We need a rear cover that closes the wiring and encoder space of a servo motor against dust. The motor, about 2.1 kg, also gets stood on it at the bench.

Take the end piece's rear face as datum and measure backwards. A gasket 0.4 mm thick when squeezed lies on that face. M3 threads, 7.5 mm deep, are at (±17.5, ±29.5). The opening's walls are 31.6 mm from the shaft axis on three sides and 28.5 mm on the -x side. Screw recesses 6 mm across at (±30, ±30) break the face, and the gasket has to be pressed shut over them. Inside, a spinning hub 12 mm across reaches back 7.4 mm, and wire loops reach 13.9 mm.

You have 35 mm of depth and an 80 mm square. Surroundings reach 100 C. Volume is 6,000 a year.

A shallow box with lands, ribs and deep screw holes suits die casting, in A380. It is 16.5 mm tall with a 2.5 mm floor. With the gasket, that puts the inner floor 14.4 mm behind the datum, just clear of the wires.

The rim is milled flat for the gasket. It widens into lands round the four screws, and these run on into the corners to cover the recesses. Cored holes lighten each corner, and the rib left between them backs the gasket beside the recess.

Screws in 3.4 mm holes don't centre a cover, so four tabs rise 2.4 mm past the rim and fit inside the opening with about 0.2 mm of play. The tab on the -x side stands further in, to suit the nearer wall. Screw heads sink 3.3 mm, so the motor stands flat. The outside tapers by 1.2 degrees from 69.2 mm at the rim, and is painted.

The model, in CadQuery:

```python
"""Cover. z = 0 is the outside of its floor, and z rises toward the motor; the end piece's rear face, the brief's datum, is at z = 16.9."""

from math import radians, tan
import cadquery as cq

SQUARE, CORNER_R = 70, 7
COVER_H = 16.5
CAST_STOCK = 0.5
CLEARANCE = {2: 2.2, 2.5: 2.7, 3: 3.4, 4: 4.5}
ROOM_HALF = 31.6
ROOM_CONNECTOR_SIDE = 28.5
ROOM_FILLET = 2
SHORT_DRAFT = 3  # on cored holes; doubled in the counterbores
COVER_SCREW_AT = (17.5, 29.5)
COVER_SQUARE, COVER_DRAFT, COVER_EDGE_R = 69.2, 1.2, 1
COVER_FLOOR, COVER_ROOM_DRAFT, COVER_CBORE_D, COVER_CBORE_DEPTH = 2.5, 2.6, 6.6, 3.3
COVER_LAND_R = 4.8
CORNER_CORES, CORNER_CORE_D = ((23.2, 29.3), (29.6, 29.6)), 4.6  # the rib between them backs the gasket beside a screw recess in the end piece
TAB_W, TAB_T, TAB_H, TAB_PLAY = 3.6, 2.6, 2.4, 0.2  # pilots in the end piece's opening


def four_corners(x, y):
    return [(x, y), (-x, y), (-x, -y), (x, -y)]


COVER_SCREWS = four_corners(*COVER_SCREW_AT)
TABS = {0: ROOM_HALF - TAB_PLAY, 90: ROOM_HALF - TAB_PLAY, 180: ROOM_CONNECTOR_SIDE - TAB_PLAY, 270: ROOM_HALF - TAB_PLAY}
COVER_PARTING = COVER_H + CAST_STOCK


def cover_opening(inset=0):
    """The inside of cover and gasket, round the lands that take the screws and close the end piece's screw recesses."""
    x, y = COVER_SCREW_AT
    side = 2 * (ROOM_HALF - inset)
    return (
        cq.Sketch()
        .rect(side, side)
        .push(four_corners((x + SQUARE) / 2, y))
        .slot(SQUARE - x, 2 * (COVER_LAND_R + inset), mode="s")
        .reset()
        .vertices(">X or <X or >Y or <Y")
        .fillet(ROOM_FILLET - inset)
    )


def cover_tabs():
    """Four ribs that rise past the rim as pilots."""
    tabs = cq.Workplane("XY")
    for angle, face in TABS.items():
        inner, outer = face - TAB_T, ROOM_HALF + 1
        tab = (
            cq.Workplane("XY", origin=(0, 0, COVER_FLOOR))
            .center((inner + outer) / 2, 0)
            .rect(outer - inner, TAB_W)
            .extrude(COVER_H + TAB_H - COVER_FLOOR, taper=COVER_ROOM_DRAFT)
            .rotate((0, 0, 0), (0, 0, 1), angle)
        )
        tabs = tabs.add(tab)
    return tabs.combine()


def cover_room():
    depth = COVER_PARTING - COVER_FLOOR
    inset = depth * tan(radians(COVER_ROOM_DRAFT))
    return (
        cq.Workplane("XY", origin=(0, 0, COVER_FLOOR))
        .placeSketch(
            cover_opening(inset),
            cover_opening().moved(cq.Location(cq.Vector(0, 0, depth))),
        )
        .loft(ruled=True)
        .faces("<Z")
        .edges()
        .fillet(COVER_EDGE_R)
    )


def cover_casting():
    outline = cq.Sketch().rect(COVER_SQUARE, COVER_SQUARE).vertices().fillet(CORNER_R)
    corner_cores = (
        cq.Workplane("XY", origin=(0, 0, COVER_PARTING))
        .pushPoints([at for core_at in CORNER_CORES for at in four_corners(*core_at)])
        .circle(CORNER_CORE_D / 2)
        .extrude(-(COVER_PARTING - COVER_FLOOR), taper=SHORT_DRAFT)
    )
    counterbores = (
        cq.Workplane("XY")
        .pushPoints(COVER_SCREWS)
        .circle(COVER_CBORE_D / 2)
        .extrude(COVER_CBORE_DEPTH, taper=2 * SHORT_DRAFT)
    )
    return (
        cq.Workplane("XY", origin=(0, 0, COVER_PARTING))
        .placeSketch(outline)
        .extrude(-COVER_PARTING, taper=COVER_DRAFT)
        .faces("<Z")
        .edges()
        .fillet(COVER_EDGE_R)
        .cut(cover_room())
        .union(cover_tabs())
        .cut(corner_cores)
        .cut(counterbores)
    )


rim_cut = cq.Workplane("XY", origin=(0, 0, COVER_H)).rect(SQUARE, SQUARE).extrude(TAB_H)
for angle, face in TABS.items():
    rim_cut = rim_cut.cut(
        cq.Workplane("XY", origin=(0, 0, COVER_H))
        .center(face - TAB_T, 0)
        .rect(2 * TAB_T, TAB_W)
        .extrude(TAB_H)
        .rotate((0, 0, 0), (0, 0, 1), angle)
    )

screw_holes = (
    cq.Workplane("XY")
    .pushPoints(COVER_SCREWS)
    .circle(CLEARANCE[3] / 2)
    .extrude(COVER_PARTING)
)

result = cover_casting().cut(rim_cut).cut(screw_holes)
```
